The nose of our relay aircraft needs a floor for four things. Distances run forward from the floor's rear edge, on the centre line unless noted.

- Satellite dish, 3.8 kg, at 232 mm: four M4 screws on a 150 mm circle, set at 45° to the centre line.
- Fan, 80 mm square, at 365 mm: four M4 on 71.5 mm square, drawing air up from below.
- Small controller at 357 mm, 105 mm to the left: two M4, 40 mm apart across the aircraft.
- Stabilised camera, about 1.6 kg, at 482 mm: it hangs below from four M4 rubber mounts on 84 mm square, and its 66 mm post passes through the floor and sways.

One frame supports the floor at 303 mm, another under its rear edge. Both are bonded. The floor is lowered in through an opening about 390 mm wide at 387 mm forward, wider behind, and narrowing to about 220 mm at 545 mm. Landings bring 3 g. Forty a year.

Everything here is flat, with many holes, so one laser-cut sheet does it. I take 4 mm plywood, which is light, stiff for its mass, and glues directly to the frames.

The worst place is ahead of the front frame, where the camera hangs 179 mm out. At 3 g its 47 N bends the sheet with 8.4 N m. Over a width of 336 mm that is about 9.4 MPa, well within what plywood bears.

The floor is 336 mm wide for most of its length, so it drops through the opening with room at each side. From 387 mm forward it tapers to 150 mm at the front end, as the opening does.

The camera's post gets a 76 mm hole, which leaves 5 mm all round for it to sway. The fan blows through another of 76 mm. All the M4 holes are 4.5 mm. Near the rear, where nothing stands, a window of 220 x 80 mm saves weight.

CAD program (CadQuery, mm):

```python
"""Nose deck. Forward is -y and left is +x; y = 0 lies 333.2 mm behind the floor's rear edge."""

import math
import cadquery as cq

SIDES = (1, -1)  # left, right
PLY = 4
DECK_HALF = 168
FRAME_YS = (-636, -333, 380, 700)
FAN_SIZE = (80, 25)
FAN_GRID = 71.5
FAN_Y = -698
DISH_Y = -565
GIMBAL_UNIT = ((50, 36, 16), (105, -690))  # size, at
GIMBAL_Y = -815
DAMPER_GRID = 84
GIMBAL_HOLE = 76


def window(x, y, w, h, r):
    return cq.Workplane("XY").box(w, h, 3 * PLY).edges("|Z").fillet(r).translate((x, y, 0))


def circle_of(d, count, start=0):
    return [(d / 2 * math.cos(a), d / 2 * math.sin(a)) for a in (math.radians(start + 360 * k / count) for k in range(count))]


def grid_of(w, h, x=0, y=0):
    return [(x + i * w / 2, y + j * h / 2) for i in SIDES for j in SIDES]


def case_screws(case):
    size, at = case
    return [(at[0] + s * (size[0] / 2 - 5), at[1]) for s in SIDES]


DISH_SCREWS = circle_of(150, 4, 45)


def make_nose_deck():
    side = [(75, -880), (DECK_HALF, -720), (DECK_HALF, FRAME_YS[1] - 0.2)]
    return (
        cq.Workplane("XY", origin=(0, 0, PLY))
        .polyline(side + [(-x, y) for x, y in side[::-1]])
        .close()
        .extrude(-PLY)
        .pushPoints([(0, GIMBAL_Y)])
        .hole(GIMBAL_HOLE)
        .pushPoints(grid_of(DAMPER_GRID, DAMPER_GRID, 0, GIMBAL_Y) + [(x, DISH_Y + y) for x, y in DISH_SCREWS])
        .hole(4.5)
        .cut(window(0, -410, 220, 80, 20))
        .pushPoints([(0, FAN_Y)])
        .hole(FAN_SIZE[0] - 4)  # 80 mm fan
        .pushPoints(grid_of(FAN_GRID, FAN_GRID, 0, FAN_Y) + case_screws(GIMBAL_UNIT))
        .hole(4.5)
    )


result = make_nose_deck()
```
